- Posable left arm of a toy robot, ending in a claw. It carries nothing.
- Datum: the shoulder axis at the arm's inner end; x outward, y rearward, z up.
- Shoulder: fixed 3 mm peg along x, reaching 3.4 mm outward of the datum. The arm must stay where the child leaves it, and pull off by hand.
- Gearbox below: top at z = −24, front at y = −9.4. It lies in the arm's path.
- A wheel turns beyond x = 6.4.
- A solar panel hangs 41 mm above the axis, and the raised arm must pass under it.
- Wanted swing: at least 270°.
- Handled by children of eight; up to 60 °C; 200,000 a year.

A straight arm long enough to look right would strike the gearbox 24 mm below as it hangs. The forearm therefore bends forward and puts the claw's centre 18.6 mm ahead of the shoulder and 21.4 mm below it, clear of the gearbox's front. The farthest point is 28.4 + 3 = 31.4 mm from the axis, so the raised arm passes under the panel.

The arm is a flat ABS moulding drawn along the shoulder axis, so socket, recess and claw all come out of a two-plate mould. The plate is 2.3 mm thick, with a recess 1 mm deep in its hidden face. A 5.6 mm boss holds it 2.1 mm off the body and gives the socket its depth of 3.5 mm. Three narrow ribs in there, 0.05 mm tight on the diameter, supply the friction.

The claw is a 6 mm ring, 3.6 mm wide, with a 3.2 mm bore and a 2.4 mm mouth. Its outer face is at x = 5.05, clear of the wheel.

The model, in CadQuery:

```python
"""Left arm. The robot's left arm, on +x: a bent plate with a shoulder socket and a claw."""

import cadquery as cq

DRAFT = 1
CRUSH, CRUSH_ROOM = 0.1, 0.15  # the socket's lead-in cone ends this far inside the peg's radius; between its ribs the socket is this much wider than the peg
PLUG_TIGHT, PLUG_RIB = 0.05, 0.15  # the pegs that a child plugs in by hand are gripped by narrow ribs: how tight across, and their width as a share of the peg's
LEAD = 0.3
EDGE_R = 0.3
PIVOT_D = 3  # the shoulder's peg
PIVOT_L = 3.5  # the socket's depth; on its solid peg the arm turns at 40 N mm and pulls off at 28 N
ARM_BOSS_D, ARM_BOSS_L, ARM_T, ARM_R = 5.6, 2.1, 2.3, 3.2
ELBOW_FRONT, ELBOW_BACK, FOREARM_BACK = (-3.2, -12), (3.6, -10.8), (-3.2, -15.6)
HAND_AT, HAND_D, HAND_BORE, HAND_W, HAND_MOUTH, HAND_ANGLE = (-18.6, -21.4), 6, 3.2, 3.6, 2.4, 185
WRIST_FRONT, WRIST_BACK = (-16.6, -20), (-16.2, -22.2)
ARM_RECESS, ARM_RECESS_DEPTH = [(-1.9, -4.5), (-2, -12.4), (-6.2, -15.1), (-5.7, -15.8), (-3.1, -14.2), (2.1, -10), (2, -4.5)], 1


def plug_socket(diameter, depth, plane):
    """The room of a bore for a solid peg of that diameter: three narrow ribs grip it, and a pull by hand takes it out."""
    ribs = (
        cq.Workplane(plane)
        .polarArray(diameter / 2, 90, 360, 3)
        .rect(2 * LEAD, PLUG_RIB * diameter)
        .extrude(depth)
    )
    core = cq.Workplane(plane).circle((diameter - PLUG_TIGHT) / 2).extrude(depth)
    lead_in = cq.Solid.makeCone(diameter / 2 + LEAD, diameter / 2 - CRUSH, LEAD + CRUSH, plane.origin, plane.zDir)
    return (
        cq.Workplane(plane)
        .circle((diameter + CRUSH_ROOM) / 2)
        .extrude(depth)
        .cut(ribs)
        .union(core)
        .union(cq.Workplane(obj=lead_in))
    )


def arm_outline():
    top_front, top_back = (-ARM_R, ARM_R), (ARM_R, ARM_R)
    outline = cq.Sketch().polygon(
        [top_front, ELBOW_FRONT, WRIST_FRONT, WRIST_BACK, FOREARM_BACK, ELBOW_BACK, top_back, top_front]
    )
    for corner, radius in [
        (ELBOW_FRONT, 4.5),
        (ELBOW_BACK, 4.5),
        (FOREARM_BACK, 12),
        (top_front, ARM_R - 0.3),
        (top_back, ARM_R - 0.3),
    ]:
        outline = outline.reset().vertices(cq.selectors.NearestToPointSelector((*corner, 0))).fillet(radius)
    return outline.reset()


inside = cq.Plane.named("YZ", (ARM_BOSS_L, 0, 0))
arm = (
    cq.Workplane(inside)
    .placeSketch(arm_outline())
    .extrude(ARM_T, taper=DRAFT)
    .faces(">X")
    .edges()
    .fillet(0.4)
)

# recess in the inner face
arm = arm.cut(cq.Workplane(inside).polyline(ARM_RECESS).close().extrude(ARM_RECESS_DEPTH))

arm = arm.union(cq.Workplane(inside).circle(ARM_BOSS_D / 2).extrude(-ARM_BOSS_L, taper=DRAFT))

# claw
claw = (
    cq.Workplane(inside)
    .workplane(offset=(ARM_T - HAND_W) / 2)
    .center(*HAND_AT)
    .circle(HAND_D / 2)
    .extrude(HAND_W)
    .edges("%CIRCLE")
    .fillet(EDGE_R)
)
bore = cq.Workplane("YZ", origin=(0, *HAND_AT)).circle(HAND_BORE / 2).extrude(2 * HAND_W)
mouth = (
    cq.Workplane("YZ", origin=(0, *HAND_AT))
    .transformed(rotate=(0, 0, HAND_ANGLE))
    .center(HAND_D / 2, 0)
    .rect(HAND_D, HAND_MOUTH)
    .extrude(2 * HAND_W)
)
arm = arm.union(claw).cut(bore.union(mouth))

result = arm.cut(plug_socket(PIVOT_D, PIVOT_L, cq.Plane.named("YZ")))
```
